The cutting deck of a mower is raised by cranks that swing through 76 degrees on the outside of the frame. A crank is a 10 mm plate with a bronze bush, 18 mm bore, 24 outside and flush with both faces. We need the fixed journal it turns on, held against the frame's flat side by an M12 bolt with a 37 mm washer outside. The crank's inner face must run 2 mm clear of the frame. If the deck jams, the pivot carries up to 7.4 kN; movement is slow and occasional, in rain and dust. Production takes 800 journals a year.

The bolt should clamp something solid while the crank stays free, so the journal is a little longer than what turns on it: 12.6 mm for a 2 mm gap and a 10 mm plate. The 0.6 mm left over outlasts the plate's tolerance and its paint.

A collar at the inner end, 2 mm thick and 32 mm across, sets the gap. It reaches past the 24 mm bush, so side load also bears on the crank's plate.

The journal is 17.9 mm in the 18 mm bush. At 7.4 kN the pressure is 7,400 / (18 x 10) = 41 MPa, acceptable for bronze on steel at this slow swing. The 12.2 mm bore passes the bolt.

This is a simple bar-turned part, so I use free-cutting steel, zinc plated against rust.

The part in CadQuery (millimetres):

```python
"""Pivot sleeve."""

import cadquery as cq

CRANK_T = 10
CRANK_GAP = 2
PIVOT_SLEEVE_D = 18
RUN_PLAY = 0.1
END_PLAY = 0.6  # outlasts the plate's tolerance and its coat


def collar_section(bore, d, length, collar_d, collar_t):
    """A bush that stands on its collar."""
    b, r, c = bore / 2, d / 2, collar_d / 2
    return [(b, 0), (c - 0.4, 0), (c, 0.4), (c, collar_t), (r, collar_t), (r, length - 0.5), (r - 0.5, length), (b, length)]


PIVOT_SLEEVE = collar_section(12.2, PIVOT_SLEEVE_D - RUN_PLAY, CRANK_GAP + CRANK_T + END_PLAY, 32, CRANK_GAP)

result = cq.Workplane("XZ").polyline(PIVOT_SLEEVE).close().revolve(360, (0, 0, 0), (0, 1, 0))
```
